If our helicopter lands nose-high, its tail rotor must not be the first thing to touch. Give it a light guard below the boom, 40 a year.

Measure from the boom's axis above the rear fixing. That fixing is an upright round socket of 10.1 mm bore, open at 36 mm below the axis and closed at 21. A second fixing, 150 mm forward, is a flat pad 28 mm below the axis with an M4 thread facing down. The tail rotor's shaft is 95 mm aft; its blades reach 168 mm below the axis, in a plane 66 mm to the right. The near side of a control rod runs 13 mm to the right of the centre plane, 31 mm down. On level ground the grass is about 385 mm below the axis.

Allow 100 N upward for a touch. Every gram here needs balancing in the nose.

The socket already suggests the answer: one 10 mm tube, bent into a loop. With a 1 mm wall in 6061 aluminium it is light, and bending needs no joints. The 25 mm bends stretch the tube's outside by a fifth, so bend it in the soft T4 temper and then age it to T6, which yields at about 240 MPa.

From the socket the tube drops, leans 33 degrees aft toward the rotor, turns back through a half circle of 40 mm radius, and rises to a level foot under the forward pad. A 4.5 mm hole there takes the M4 screw. The screw would crush the bare tube, so an aluminium plug, 7.8 mm thick and 14 mm long with the same cross hole, is glued inside the foot first. All of it lies in the boom's centre plane, clear of the control rod and the blades.

The loop's lowest point is 226 mm below the boom's axis, 58 mm lower than the blade tips. It is about 35 mm aft of the socket. If the rear leg alone took 100 N there, the tube would see at most 4 N m on 58 mm³, or 69 MPa. The round bottom slides over grass and does not dig in.

The part in CadQuery (millimetres):

```python
"""Tail guard. x points forward and z up; the origin is the socket's closed end, 21 mm below the boom's axis."""

import math
import cadquery as cq

CLAMP_PAD, GUARD_D, GUARD_WALL, GUARD_X, GUARD_FOOT_X = 28, 10, 1, -1125, -975
GUARD_RAKE, GUARD_R = 33, 40


def bent_path(heading, runs):
    """A path in the XZ plane from the origin. heading: degrees from x toward z; runs: straights, and bends (angle, radius)."""
    path, point = cq.Workplane("XZ"), cq.Vector()
    way = lambda angle: cq.Vector(*polar(1, angle))
    for run in runs:
        if isinstance(run, tuple):
            angle, radius = run
            across = math.copysign(90, angle)
            centre = point + way(heading + across) * radius
            middle, point = (centre - way(heading + across + angle * f) * radius for f in (0.5, 1))
            path = path.threePointArc((middle.x, middle.y), (point.x, point.y))
            heading += angle
        else:
            point = point + way(heading) * run
            path = path.lineTo(point.x, point.y)
    return path


def polar(radius, angle):
    return radius * math.cos(math.radians(angle)), radius * math.sin(math.radians(angle))


SOCKET_FLOOR = 21
RAKE_COS, RAKE_SIN = polar(1, GUARD_RAKE)
GUARD_RISE = (26 + 25 * RAKE_SIN + 118 * RAKE_COS + 2 * GUARD_R * RAKE_SIN - 25 * (1 - RAKE_SIN) + SOCKET_FLOOR - CLAMP_PAD - GUARD_D / 2) / RAKE_COS
GUARD_PATH = (-90, [26, (-GUARD_RAKE, 25), 118, (180, GUARD_R), GUARD_RISE, (GUARD_RAKE - 90, 25), 42])

guard = (
    cq.Workplane("XY")
    .circle(GUARD_D / 2)
    .circle(GUARD_D / 2 - GUARD_WALL)
    .sweep(bent_path(*GUARD_PATH))
)
drill = cq.Workplane("XY", origin=(GUARD_FOOT_X - GUARD_X, 0, 0)).circle(4.5 / 2).extrude(-30)

result = guard.cut(drill)
```
